In a water cannon, this bend leads the water from the tilting joint into the nozzle, and carries the nozzle. The tilt axis and the jet's axis cross at a right angle; their crossing is the datum. The joint's stainless tube, 88.5 mm outside and 78 mm inside, ends 50 mm along the tilt axis. The nozzle's threaded end piece, stainless, 95 mm outside with an 80 mm bore, begins 112 mm along the jet. A disc of 160 mm turns with the joint, its near face 51.6 mm from the jet's axis, and the bend must pass it. 40 L/s flows at 8 bar, and the jet pushes back with 1,600 N along its axis. Both joints must stay tight for good. It works outdoors, near fire; 150 are needed a year.

Only 50 mm lies between the jet's axis and the joint, so the bend's centreline radius is 50 mm. A stock 3 inch short-radius elbow has 76 mm, and a tube of this size can't be bent so tightly: the inside of the curve has a radius of just 2.5 mm. A casting can have it.

The elbow is sand-cast in stainless 304 round a core, so that it welds to both neighbours. Only the two weld faces are milled.

It has the end piece's sizes all the way, 95 mm outside and 80 mm inside. The water slows to 8 m/s, which eases the tight turn. Beyond the turn, the 47.5 mm radius clears the disc by 4 mm, but the elbow's face at the joint lies only 1.6 mm from it. So the elbow must be welded to the joint's tube before the disc goes on, and the bead dressed to stand no more than 1 mm off that face. Even with legs of just 3 and 1 mm, the bead's throat of 0.95 mm carries recoil and water pressure at about 35 MPa, which is low for this steel. A straight leg of 62 mm carries the bend out to the nozzle's end piece.

The 7.5 mm wall suits sand casting and is far stronger than needed: recoil bends the joint end with 1,600 × 50 = 80 N m, about 2 MPa.

The part in build123d (millimetres):

```python
"""Outlet elbow. The origin is the middle of the weld face at the joint; the tilt and jet axes cross at (50, 0, 0), and the jet points to +y."""

from build123d import *

TILT_Y = 58
COLLAR = 8
OUTLET_D, OUTLET_BORE, OUTLET_R, OUTLET_END = 95, 80, TILT_Y - COLLAR, 112


def disc(d, bore=0, plane=Plane.XY, at=(0, 0)):
    with BuildSketch(plane) as sketch:
        with Locations(at):
            Circle(d / 2)
            if bore:
                Circle(bore / 2, mode=Mode.SUBTRACT)
    return sketch.sketch


def pipe_bend(d, bore, r, angle, start=0, mode=Mode.ADD):
    """Leaves (start, 0) along +x and turns toward +y."""
    revolve(disc(d, bore, Plane.YZ.offset(start)), Axis((start, r, 0), (0, 0, 1)), angle, mode=mode)


d = OUTLET_D
bore = OUTLET_BORE

with BuildPart() as p:
    pipe_bend(d, bore, OUTLET_R, 90)
    extrude(disc(d, bore, Plane.XZ.offset(-OUTLET_R), (OUTLET_R, 0)), OUTLET_R - OUTLET_END)

result = p.part
```
